- The sliding member of a sprung drone leg, moving 9 mm up on landing. Heights are from the ground with the leg fully out, mm.
- Bush: bore 10, from 14 to 29. It guides the plunger, and its upper face stops the outward stroke.
- Above it, a tube with a 15 bore.
- Coil spring: 13 outside, 9.8 inside, free length 60, 3 N/mm. Its upper end is fixed at 124. It must press with 30 N when the leg is out.
- An O-ring, 12 × 1.5, rubs in the tube to damp the rebound.
- The rubber foot has a blind hole, 6 in diameter, from 1.5 up to its top at 5. In hard landings the foot stops on the bush, so the plunger carries only the spring's 57 N.
- Low moving mass is wanted; 800 a year.

Thirty newtons at 3 N/mm is 10 mm of squeeze, so the spring is 50 mm long and the plunger's head ends at 74 mm. A 9.4 mm pilot on top centres it.

Guidance comes from two places far apart: a 9.85 mm rod in the bush, and a 14.7 mm head in the tube, 48 mm higher. The head's groove has a 12.5 mm floor, which squeezes the O-ring by 17%. A 13 mm flange at 29 mm lands on the bush and stops the outward stroke.

Everything can be turned from one aluminium bar. Between flange and head the rod narrows to 8 mm, and a 5.5 mm hole runs 56 mm down from the top, which removes 3.6 g. The thinnest section still has 26 mm², so 57 N makes about 2 MPa.

Below, a 6 mm stud fills the foot's hole, and the rod's shoulder sits on the foot's top. Anodising gives the sliding faces a hard skin.

The model, in build123d:

```python
"""Plunger."""

from build123d import *

LEG_LOW = 15
BUSH_L = 14
BUSH_BORE = 10
FOOT_H = 5
FOOT_FLOOR = 1.5
STUD_D = 6
PLUNGER_D, PLUNGER_TOP, PLUNGER_HEAD = BUSH_BORE - 0.15, 74, (14.7, 9)
PLUNGER_STOP, PLUNGER_WAIST, PLUNGER_PILOT, PLUNGER_BORE = (13, 2), 8, (9.4, 4), (5.5, 56)
RING_GROOVE = (12.5, 2.15)
RING_Z = PLUNGER_TOP - PLUNGER_HEAD[1] / 2
DOWN = (0, 0, -1)
ON_BASE = (Align.CENTER, Align.CENTER, Align.MIN)


def drill(at, along, d, depth):
    with Locations(Plane(at, z_dir=along)):
        Cylinder(d / 2, depth, align=ON_BASE, mode=Mode.SUBTRACT)


def half_section(points):
    """The sketch of a turned piece from (radius, z) corners."""
    with BuildSketch(Plane.XZ, mode=Mode.PRIVATE) as section:
        Polygon(*points, align=None)
    return section.sketch


STOP_Z, HEAD_Z = LEG_LOW + BUSH_L, PLUNGER_TOP - PLUNGER_HEAD[1]
PLUNGER_OUTSIDE = [(STUD_D / 2 - 0.4, FOOT_FLOOR), (STUD_D / 2, FOOT_FLOOR + 0.4), (STUD_D / 2, FOOT_H), (PLUNGER_D / 2 - 0.4, FOOT_H), (PLUNGER_D / 2, FOOT_H + 0.4),
                   (PLUNGER_D / 2, STOP_Z), (PLUNGER_STOP[0] / 2, STOP_Z), (PLUNGER_STOP[0] / 2, STOP_Z + PLUNGER_STOP[1]), (PLUNGER_WAIST / 2, STOP_Z + PLUNGER_STOP[1]),
                   (PLUNGER_WAIST / 2, HEAD_Z), (PLUNGER_HEAD[0] / 2, HEAD_Z), (PLUNGER_HEAD[0] / 2, RING_Z - RING_GROOVE[1] / 2), (RING_GROOVE[0] / 2, RING_Z - RING_GROOVE[1] / 2),
                   (RING_GROOVE[0] / 2, RING_Z + RING_GROOVE[1] / 2), (PLUNGER_HEAD[0] / 2, RING_Z + RING_GROOVE[1] / 2), (PLUNGER_HEAD[0] / 2, PLUNGER_TOP - 0.5),
                   (PLUNGER_HEAD[0] / 2 - 0.5, PLUNGER_TOP), (PLUNGER_PILOT[0] / 2, PLUNGER_TOP), (PLUNGER_PILOT[0] / 2, PLUNGER_TOP + PLUNGER_PILOT[1] - 0.5),
                   (PLUNGER_PILOT[0] / 2 - 0.5, PLUNGER_TOP + PLUNGER_PILOT[1])]

top = PLUNGER_OUTSIDE[-1][1]
with BuildPart() as plunger:
    revolve(half_section([(0, FOOT_FLOOR), *PLUNGER_OUTSIDE, (0, top)]), Axis.Z)
    drill((0, 0, top), DOWN, *PLUNGER_BORE)

result = plunger.part
```
